- Backbone of a swinging lamp foot, low on a mobile robot. It joins the foot's plastic cover to an upright hinge shaft.
- Datum: hinge axis, at the top of the upper bush's flange. A belt pulley starts 22 above it.
- Shaft: 20 mm, with a flat 9 from the axis on the side away from the foot's tip.
- Swing: 90° outward from folded. A fixed 8 mm pin, 22 inboard of the axis and standing 13 up from the datum, must stop it 1.5° beyond each end.
- Cover: inside, it runs from 10 inboard to 31.5 outboard of the axis and about 400 along. Within 29 of the hinge its inboard side is open. It is held by cross screws of 4.2 at 90 and 265 from the axis.
- Loads: 5.5 N m from the drive; a tread of 400 N downward at 300.
- Left and right feet mirror each other. 48 a year.

The tread sets the section. Where the bar leaves the hub, 400 N × 275 mm is 110 N m; a 20 × 20 bar has 1333 mm³, so it sees 83 MPa. Aluminium 6061-T6 carries that with room to spare, and 20 fits the 22 between bush and pulley.

Everything else lies in the plane of the plate, so one laser cut from 20 mm plate makes bar, eye and stops. Two lobes of 25 radius flank a notch. Its floor is the eye, of 17 radius, 1 clear of the pin, and its flanks meet the pin 1.5° past each end of the swing. Turned over, the same piece serves the other foot.

The bore is reamed to 20. An M6 set screw from behind bears on the shaft's flat. Two 4.5 cross holes take the cover's screws. The bar ends at 286, just past the second one, and 6 mm fillets ease it into the hub.

The model, in build123d:

```python
"""Foot spine."""

import math
from collections import namedtuple
from build123d import *

FOOT_SWING = 90
OVERRUN = 1.5  # degrees between each end of the foot's swing and its steel stop
FOOT_SHAFT_D = 20
FOOT_BAR, FOOT_BAR_END, FOOT_EYE_R, FOOT_LOBE_R, FOOT_POSTS = 20, 286, 17, 25, (90, 265)
FOOT_PIN = (8, 40)


def polar(r, degrees):
    return r * math.cos(math.radians(degrees)), r * math.sin(math.radians(degrees))


UP = (0, 0, 1)
OUT = (1, 0, 0)
AFT = (0, 1, 0)
PITCH = {3: 0.5, 4: 0.7, 5: 0.8, 6: 1}
LEAD_IN = 0.5
Bore = namedtuple("Bore", "kind d depth at along")


def bores(kind, d, depth, along, *points):
    """kind: through, sunk (through, for a flush rivet nut), blind, tap, blind tap (depth of the thread), ream, blind ream, seat (bored, flat floor) or recess (milled)."""
    return [Bore(kind, d, depth, tuple(at), along) for at in points]


def drill_point(d):
    return d / 2 / math.tan(math.radians(59))


def drilled(holes):
    """Cuts the holes from the part in hand."""
    cutters = []
    for hole in holes:
        r, z = hole.d / 2, hole.depth
        mouth = [(0, 0), (r + LEAD_IN, 0), (r, LEAD_IN)] if hole.kind in ("sunk", "ream", "blind ream", "seat") else [(0, 0), (r, 0)]
        if hole.kind == "blind tap":
            core, floor = hole.d - PITCH[hole.d], z + 3 * PITCH[hole.d]
            end = [(core / 2, z), (core / 2, floor), (0, floor + drill_point(core))]
        else:
            end = [(0, z + drill_point(hole.d) * (hole.kind in ("blind", "blind ream")))]
        section = Face(Wire.make_polygon([(u, 0, w) for u, w in (*mouth, (r, z), *end)]))
        cutters.append(Plane(hole.at, z_dir=hole.along) * Solid.revolve(section, 360, Axis.Z))
    for cutter in cutters:
        add(cutter, mode=Mode.SUBTRACT)


FOOT_BAR_HOLES = (bores("ream", FOOT_SHAFT_D, FOOT_BAR, UP, (0, 0, 0)) + bores("through", 4.5, FOOT_BAR, OUT, *((-FOOT_BAR / 2, y, FOOT_BAR / 2) for y in FOOT_POSTS))
                  + bores("tap", 6, FOOT_EYE_R - 8, AFT, (0, -FOOT_EYE_R, FOOT_BAR / 2)))


def flat_foot_spine():
    """Of the left foot; turned over, of the right. The stop pin runs in the notch between its two lobes."""
    with BuildSketch() as notch:
        Polygon((0, 0), *(polar(2 * FOOT_LOBE_R, 180 + turn) for turn in (-OVERRUN, FOOT_SWING / 2, FOOT_SWING + OVERRUN)), align=None)
        offset(amount=FOOT_PIN[0] / 2, kind=Kind.INTERSECTION)
    with BuildSketch() as flat:
        Circle(FOOT_LOBE_R)
        add(notch.sketch, mode=Mode.SUBTRACT)
        Circle(FOOT_EYE_R)
        Rectangle(FOOT_BAR, FOOT_BAR_END, align=(Align.CENTER, Align.MIN))
        fillet([v for v in flat.vertices() if 0 < v.Y < FOOT_LOBE_R and abs(abs(v.X) - FOOT_BAR / 2) < 0.1], 6)
    return flat.sketch


flat = flat_foot_spine()
thickness = FOOT_BAR
holes = FOOT_BAR_HOLES

with BuildPart() as part:
    extrude(flat, amount=thickness, dir=UP)
    drilled(holes)

result = part.part
```
